To set the point at which an inductive switch responds, a steel target under a gripper's jaw must move along the jaw when an M2 spindle is turned, and this part carries it, 3,000 a year. It runs in a pocket 9.6 mm wide, with corners of 1.6 mm radius at the end wall, between that wall and the spindle's head 10.5 mm away, and needs 4 mm of adjustment; the spindle, in a brass insert 3 mm across and 4 mm long, lies 2.1 mm to one side of the middle and a fixed M2.5 screw 2.1 mm to the other, both 2.7 mm below the roof. The target is 1.2 mm thick, lies with its top 5.2 mm below the roof, and has an open slot 2.6 mm wide and 4.2 mm long; the switch must see nothing but the target.

The switch reacts to metal, so the carrier is plastic and the target is the metal that passes closest to it. I mould it in PA6-GF30 round the brass insert, which gives the spindle a thread that survives repeated setting and saves pressing it in.

It is 9.2 mm wide and 5 mm high, with 0.2 mm to the pocket's walls and roof. They stop it turning with the spindle, so it can only travel. A 2.9 mm hole lets it slide along the fixed M2.5 screw. It is 4 mm long, as the insert is, which leaves 6.5 mm free in the 10.5 mm space. Its square corners meet the pocket's rounded ones 0.8 mm before the end wall, so it can travel 5.7 mm, and 4 mm is needed.

A key 2.2 mm wide and 1.2 mm high stands under the body. The target's slot fits over it with 0.2 mm on each side, which places the target but would let it lie almost 6° askew. A jig must therefore hold it square and in place while it is bonded, so that its edge ends up in the same place each time. The key is as high as the target is thick and does not stick out below it.

The part in build123d (millimetres):

```python
"""Cam carrier. Rides on the spindle by a moulded-in brass insert; a key below locates the target.

Drawn along the spindle: Z runs from the pocket's end wall toward the spindle's head, and Y up to the roof.
The origin lies midway between the two screws, 2.7 below the roof. JAW_Z0 (the jaw's underside) and CAM_Z
(the screws) are heights above the gripper's base.
"""

import math
from build123d import *

LEAD_IN = 0.3
DRILL_POINT = 140
JAW_Z0 = 47.7
POCKET_W = 9.6
CAM_Y, CAM_Z, CAM_PLAY = 2.1, 50.2, 0.2
LOCK_HOLE = 2.9
INSERT_D, CARRIER_L = 3, 4
TARGET_T = 1.2
KEY_W = 2.6


def hole(*steps, mouth=LEAD_IN, point=False):
    """The room of a hole that runs down from z = 0: a (diameter, depth) for each step."""
    radius = steps[0][0] / 2
    outline, z = [(0, 0), (radius + mouth, 0)], -mouth
    for d, depth in steps:
        outline += [(d / 2, z), (d / 2, -depth)]
        z = -depth
    outline.append((0, z - point * steps[-1][0] / 2 / math.tan(math.radians(DRILL_POINT / 2))))
    with BuildPart() as room:
        with BuildSketch(Plane.XZ):
            Polygon(*dict.fromkeys(outline), align=None)
        revolve(axis=Axis.Z)
    return room.part


def cut(room, *places):
    """Takes a hole out of the part at each place."""
    with Locations(*places):
        add(room, mode=Mode.SUBTRACT)


with BuildPart() as carrier:
    with BuildSketch():
        Rectangle(POCKET_W - 2 * CAM_PLAY, 2 * (CAM_Z - JAW_Z0))
        with Locations((-CAM_Y, 0)):
            Circle(INSERT_D / 2, mode=Mode.SUBTRACT)
        with Locations((0, JAW_Z0 - CAM_Z)):
            Rectangle(KEY_W - 2 * CAM_PLAY, TARGET_T, align=(Align.CENTER, Align.MAX))
    extrude(amount=CARRIER_L)
    cut(hole((LOCK_HOLE, CARRIER_L)), (CAM_Y, 0, CARRIER_L))

result = carrier.part
```
